- Supports the free upper end of a gear pin in a servo's glass-filled nylon cover.
- The pin is hardened steel, Ø2 m6, fixed at its foot in another part. It reaches 1.3 mm past this part's lower face.
- The cover is lowered over the pin blind. Pin and seat can be up to 0.03 mm out of line.
- The seat in the cover is a blind hole, Ø3.57 x 1.55 mm deep.
- Gears turning on the pin push up against the lower face, which must stand proud of the nylon.
- Side load from the pin: about 150 N at stall.
- Greased, indoors. 50,000 a year.

Directly in nylon, the pin would press on only 0.85 mm of its 1.3 mm reach, once the lead-ins are taken off: 150 N / (2 x 0.85 mm) is 88 MPa, and the hole would creep. A brass ring takes that pressure and spreads it over 3.6 mm, which roughly halves what the nylon sees. It also gives the gears a metal face to run against.

The bore is 2.07 mm, and its tolerance must all lie above that. On an m6 pin that leaves at least 0.031 a side, just enough for the 0.03 misalignment, so the cover closes without forcing the pin. The price is a little extra play when heavy load springs the pin across. A 0.3 mm lead-in at the mouth finds the pin.

The ring is 1.7 mm long, 0.15 more than its seat, so it stands proud. It is turned from bar and knurled outside to grip the moulding, with a chamfer on the end that goes in first.

CAD program (build123d, mm):

```python
"""Centre bush, drawn upside down: the lower face of the brief, where the pin enters, is the upper end here, at z = 1.7.
The knurl is left out; BUSH_D is the size over it."""

from build123d import *

LEAD_IN = 0.3
BUSH_PLAY = 0.07  # on the diameter; the bush still passes over the pin when pin and seat are 0.03 out of line
CENTRE_PIN_D = 2
BUSH_D = 3.6
BUSH_L = 1.7
EDGE_BREAK = 0.1


def turned(points):
    """The half section of a turned piece, from (diameter, height) corners."""
    with BuildSketch(Plane.XZ) as section:
        Polygon([(d / 2, z) for d, z in points], align=None)
    return section.sketch


def bore_corners(d, length, upper=LEAD_IN, lower=0):
    """A through bore with its chamfers, from top to bottom."""
    foot = [(d, lower), (d + 2 * lower, 0)] if lower else [(d, 0)]
    return [(d + 2 * upper, length), (d, length - upper)] + foot


def rim(d, length, lower, upper):
    """A cylinder with its chamfers, from bottom to top."""
    foot = [(d - 2 * lower, 0), (d, lower)] if lower else [(d, 0)]
    return foot + [(d, length - upper), (d - 2 * upper, length)]


def bush_outside():
    """Its lower end leads into the moulding; the pin enters at its upper end."""
    return rim(BUSH_D, BUSH_L, LEAD_IN, EDGE_BREAK)


bore = CENTRE_PIN_D + BUSH_PLAY

with BuildPart() as ring:
    revolve(turned(bush_outside() + bore_corners(bore, BUSH_L)), Axis.Z)

result = ring.part
```
